This is the pressure tube of a lift column that also guides the load it lifts. A piston for a 63 mm bore, 50 mm long, must travel 400 mm. At each end a gland screws in with an M68 × 2 thread, 20 mm long; its flange bears on the tube's end, its 63.9 mm spigot carries the seal 42 mm in, and it reaches 80 mm deep. Clamping collars bored 76.2 mm are welded on, centred 55 and 210 mm from the lower end and 25 mm thick. Two oil ports with 12 mm spigots are welded to one side, one for each end of the stroke, and a flat valve pad to another, centred 455 mm up. The piston goes in from the top with its seal fitted. Pressure reaches 160 bar; slurry splashes the outside. 240 a year.

Length follows from stroke, piston and two glands: 400 + 50 + 2 × 80 = 610 mm. The barrel is drawn S355 tube, 76 mm outside, which welds well. It is bored and threaded on the lathe.

Both mouths are bored to 64 mm for 76 mm, then taper to the 63 mm bore. The upper port, 542 mm up, opens into its mouth, so the piston's seal slides past the hole's edge without being cut. The lower port is 86 mm up, just above the gland.

At the 64 mm mouth, 160 bar gives 16 × (38² + 32²) / (38² − 32²) = 94 MPa. The threads lie outside the seals and see no pressure.

Welding draws the tube out of round. Stock is therefore left in bore and mouths and honed away after the collars, the ports and the valve pad are on; the pad too lies over the piston seal's path. The threads end 22 mm short of the nearest collar, away from its heat.

The model, in CadQuery:

```python
"""Barrel. Tube, threaded for a gland at each end, 22 clear of the nearest weld; bore and mouths are honed after welding. The ports look toward +y."""

import cadquery as cq

BARREL_D = 76
BARREL_BORE = 63
BARREL_L = 610
GLAND_THREAD = 68
GLAND_IN = 80
MOUTH_D = 64
MOUTH_L = 76
PORTS_Z = (GLAND_IN + 6, BARREL_L - GLAND_IN + 12)
PORT_D = 12.2

THREAD_L, RELIEF_W = 20, 4.15
BARREL_END = [
    (GLAND_THREAD / 2, 0),
    (GLAND_THREAD / 2, THREAD_L),
    (GLAND_THREAD / 2 + 0.25, THREAD_L),
    (GLAND_THREAD / 2 + 0.25, THREAD_L + RELIEF_W),
    (MOUTH_D / 2 + 1, THREAD_L + RELIEF_W),
    (MOUTH_D / 2, THREAD_L + RELIEF_W + 3),
    (MOUTH_D / 2, MOUTH_L),
    (BARREL_BORE / 2, GLAND_IN),
]

part = (
    cq.Workplane("XZ")
    .polyline(
        [(BARREL_D / 2, 0), (BARREL_D / 2, BARREL_L)]
        + [(r, BARREL_L - z) for r, z in BARREL_END]
        + BARREL_END[::-1]
    )
    .close()
    .revolve(360, (0, 0, 0), (0, 1, 0))
)

ports = (
    cq.Workplane("XZ", origin=(0, BARREL_D / 2, 0))
    .pushPoints([(0, z) for z in PORTS_Z])
    .circle(PORT_D / 2)
    .extrude(BARREL_D / 4)
)

result = part.cut(ports)
```
